- Closes the water tank of a small mister in a floor robot, holds the wick and keeps spills off the electronics behind it.
- Datum: mist axis, at the tank's rim; y to the rear.
- Tank: ABS, 1.6 mm walls, floor at z = −29. Straight walls at x = −26 and 7.6 mm behind the axis (turned 7.7°); the front is an arc of 117 mm about (−53, 80). The rim has a ridge for welding.
- Wick: 8 × 24.3 mm, on a spring 7 mm wide and 5 long, touching a mesh disc at z = 2.5.
- The disc's seal rests at z = 1.5. Its cap takes two 2.6 mm screws, 14.5 mm either side of the axis along the 7.7° line, 6.5 mm deep.
- Stopper: for an 8 mm hole at (−15, −14).
- The housing's ceiling is at z = 3.5, open over the middle. Spills may drain forward.
- A drive belt, 1.5 mm thick, runs along the tank's rear wall, 9.8 mm behind the axis and centred at z = −1.5. The top may reach over it, but not touch it.
- 200,000 a year.

The tank is ABS and its rim is made for welding, so the top is ABS too. A ring 1.5 mm deep locates it inside the walls.

A tube, 8.8 mm inside at its mouth, hangs to z = −28. Its foot carries the spring and has a 4 mm hole; a slot beside its top lets the air out. The wick starts above the spring, so the last 7 mm of water stay behind. A 0.8 mm vent replaces the water used, and is too fine to drip.

The upper face at z = 1.5 is a tray. A kerb up to z = 3.3 closes it at the rear and side, just under the ceiling, and is missing along the front arc, so spills run forward. The filler's neck rises to z = 4.5, above the kerb, so spilt water can't run back in through it. The cap's screws enter blind bosses, 7.3 mm deep, which don't open into the tank.

The model, in CadQuery:

```python
"""Tank top. The origin is the robot's centre at floor level; the brief's datum lies at (53, -80, 47.5)."""

from math import cos, radians, sin, tan
import cadquery as cq


def polar(r, angle, about=(0, 0)):
    return about[0] + r * cos(radians(angle)), about[1] + r * sin(radians(angle))


def turned_to(u, v, angle, about):
    """The point u along the direction angle and v to its left."""
    return polar(v, angle + 90, polar(u, angle, about))


R = 125
DECK = 53  # upper face of the housing over the tank; its ceiling lies one WALL lower
WALL = 2
THIN = 1.5
DRAFT = 1
CEILING = DECK - WALL
PILOT = 2.15
BOSS = 5.6
MIST = (53, -80)
TANK_ANGLE, TANK_REAR, TANK_X, TANK_R = 7.7, 7.6, 27, 117  # the rear wall runs along the belt
TANK_RIM = 47.5
TANK_TOP = 49
KERB_TOP, TRAY_R = CEILING - 0.2, 13.2  # the kerb leads spilt water forward; TRAY_R is the tray's round part about the mist axis
CAP_SCREWS = [polar(14.5, TANK_ANGLE + a, MIST) for a in (0, 180)]
FILLER, FILLER_D, FILLER_TOP = (38, -94), 8, 52
VENT, VENT_D = (52, -97), 0.8
WICK_D = 8
WICK_FOOT = 20.7


def prism(outline, z0, z1, draft=DRAFT):
    solid = cq.Workplane("XY").placeSketch(outline).extrude(abs(z1 - z0), taper=draft)
    return (solid if z1 > z0 else solid.mirror("XY")).translate((0, 0, z0))


def turn(profile, at=((0, 0),)):
    """A solid about z from (radius, z) corners, at each of the points."""
    body = cq.Workplane("XZ").polyline(profile).close().revolve(360, (0, 0, 0), (0, 1, 0)).val()
    return cq.Workplane("XY").pushPoints(at).eachpoint(lambda place: body.moved(place))


def boss(d, z0, z1, at=((0, 0),), draft=DRAFT):
    return turn([(0, z0), (d / 2, z0), (d / 2 - abs(z1 - z0) * tan(radians(draft)), z1), (0, z1)], at)


def bore(d, z0, z1, at=((0, 0),), draft=0, lead=0.0):
    """A hole from its mouth at z0, with a lead-in chamfer."""
    mouth = [(d / 2 + lead, z0), (d / 2, z0 + (lead if z1 > z0 else -lead))] if lead else [(d / 2, z0)]
    return turn([(0, z0), *mouth, (d / 2 - abs(z1 - z0) * tan(radians(draft)), z1), (0, z1)], at)


def tank_outline(grow=0.0, radius=TANK_R, corner=6):
    return (
        cq.Sketch()
        .circle(radius + grow)
        .push([(TANK_X - grow + R / 2, 0)])
        .rect(R, 2 * R, mode="i")
        .reset()
        .push([turned_to(0, TANK_REAR + grow - R / 2, TANK_ANGLE, MIST)])
        .rect(2 * R, R, angle=TANK_ANGLE, mode="i")
        .reset()
        .vertices()
        .fillet(corner + grow)
        .reset()
    )


tube = WICK_D + 0.8
air_slot = cq.Sketch().push([polar(5, TANK_ANGLE - 90, MIST)]).rect(3, 1.2, angle=TANK_ANGLE - 90).reset()

result = (
    prism(tank_outline(-0.3), TANK_RIM, KERB_TOP)
    .union(boss(2 * TRAY_R, TANK_RIM, KERB_TOP, [MIST]))
    .cut(prism(tank_outline(-1.6, radius=R + 10), KERB_TOP, TANK_TOP))  # a tray that is open to the front
    .cut(bore(2 * TRAY_R - 2.6, KERB_TOP, TANK_TOP, [MIST], DRAFT))
    .cut(turn([(TANK_R - 4, KERB_TOP), (TANK_R - 3.9, TANK_TOP), (R, TANK_TOP), (R, KERB_TOP)]))
    .union(prism(tank_outline(-1.75), TANK_RIM, TANK_RIM - THIN, 2))  # locates it for the ultrasonic weld
    .cut(prism(tank_outline(-2.9), TANK_RIM - THIN, TANK_RIM))
    .union(boss(tube + 2.4, TANK_RIM, WICK_FOOT - 1.2, [MIST], 0.55))
    .cut(bore(tube, TANK_TOP, WICK_FOOT, [MIST], 0.55))
    .cut(bore(4, WICK_FOOT, WICK_FOOT - 1.2, [MIST]))
    .cut(prism(air_slot, TANK_TOP, TANK_RIM))  # lets the air out of the wick's tube
    .cut(bore(VENT_D, TANK_TOP, TANK_RIM, [VENT], DRAFT))  # lets air in as the water goes; too fine to drip
    .union(boss(BOSS, TANK_RIM, TANK_TOP - 8.6, CAP_SCREWS))
    .cut(bore(PILOT, TANK_TOP, TANK_TOP - 7.3, CAP_SCREWS, 0.55, 0.3))
    .union(boss(FILLER_D + 3, TANK_TOP, FILLER_TOP, [FILLER]))
    .cut(bore(FILLER_D, FILLER_TOP, TANK_RIM, [FILLER], 0.5, 0.4))
)
```
